Wheel shaft for a small crawler that runs on an overhead wire. Datum is the wheel's middle.

- Wheel hub: 10 mm bore, 12 mm long, centred on the datum. It must turn with the shaft and never shift.
- Pulleys: one each side, 8 mm bore and 12.4 mm long, starting 15.5 mm from the datum. Each has an M3 set screw 5.8 mm from its inner end. On one shaft a plain spacer takes a pulley's place.
- Bearings: 8 × 16 × 5 mm, from 28 to 33 mm on each side. Nothing may stand out beyond 34 mm.

The wheel carries up to 200 N in a jolt. At the motor's rating each belt pulls 150 N, both runs together, and the torque is 1.6 N m. The shaft lives outdoors without paint. The machine has three, and we build twelve machines a year.

All its seats are round and in line, so this is a turned piece. I use stainless 303: it cuts freely and needs no coating on the bearing seats.

The hub goes on from one side, over a knurled seat of 10.03 mm, until it meets a 13 mm collar. The collar's face sets the wheel's middle, and the knurl carries the torque without a key.

At 15.5 mm on each side the shaft steps down to 8 mm. That shoulder locates the pulley, whose outer end stops 0.1 mm short of the bearing. The ends finish at 33 mm, flush with the bearings, for a length of 66 mm.

The step is the weak place. Wheel load and both belts, all added as if they pulled the same way, give about 2,900 N mm there: 2,900 / 50 mm³ = 58 MPa, plus 1,600 / 100 mm³ = 16 MPa of shear from the torque. The shaft turns, so the bending reverses at every turn, and the corner, which the model leaves sharp, raises it. With a radius of 0.2 mm the bending stress grows about 2.5 times, to 145 MPa, and the shear about twice, to 32 MPa: √(145² + 3 × 32²) = 155 MPa, against a fatigue limit of about 240 MPa for 303. That holds, but the drawing must ask for the 0.2 mm radius at both steps, and the bores of pulleys and spacer need a 0.3 mm chamfer to seat over it.

Milled flats, 0.5 mm deep and 6 mm long, sit under the set screws. They stop slip and keep burrs below the surface when a pulley is drawn off.

The model, in OpenSCAD:

```openscad
// Axle.

$fn = 96;

PRESS = 0.03;
LEAD_IN = 0.5;
AXLE_D = 8;
AXLE_SEAT_D = 10;
AXLE_COLLAR_D = 13;
AXLE_SHOULDER = 15.5;
HUB_SEAT = 6;
FLAT_DEPTH = 0.5;
PULLEY_MID = 5.8;
CHEEK_X = 29;
CHEEK_T = 4;
CHEEK_OUT = CHEEK_X + CHEEK_T;

AXLE_FLAT = [AXLE_SHOULDER + PULLEY_MID - 3, AXLE_SHOULDER + PULLEY_MID + 3];

// The hub is pressed on a knurl, up to the collar.
module axle_blank() {
    r = AXLE_D / 2;
    seat = (AXLE_SEAT_D + PRESS) / 2;
    collar = AXLE_COLLAR_D / 2;
    rotate_extrude()
        polygon([
            [0, -CHEEK_OUT],
            [r - LEAD_IN, -CHEEK_OUT],
            [r, -CHEEK_OUT + LEAD_IN],
            [r, -AXLE_SHOULDER],
            [collar, -AXLE_SHOULDER],
            [collar, -HUB_SEAT],
            [seat, -HUB_SEAT],
            [seat, HUB_SEAT + 1],
            [seat - 0.1, HUB_SEAT + 2],
            [seat - 0.1, AXLE_SHOULDER],
            [r, AXLE_SHOULDER],
            [r, CHEEK_OUT - LEAD_IN],
            [r - LEAD_IN, CHEEK_OUT],
            [0, CHEEK_OUT]
        ]);
}

module axle() {
    difference() {
        axle_blank();
        for (side = [0, 1])
            mirror([0, 0, side])
                translate([AXLE_D / 2 - FLAT_DEPTH, -AXLE_D, AXLE_FLAT[0]])
                    cube([AXLE_D / 2 + FLAT_DEPTH, 2 * AXLE_D, AXLE_FLAT[1] - AXLE_FLAT[0]]);
    }
}

axle();
```
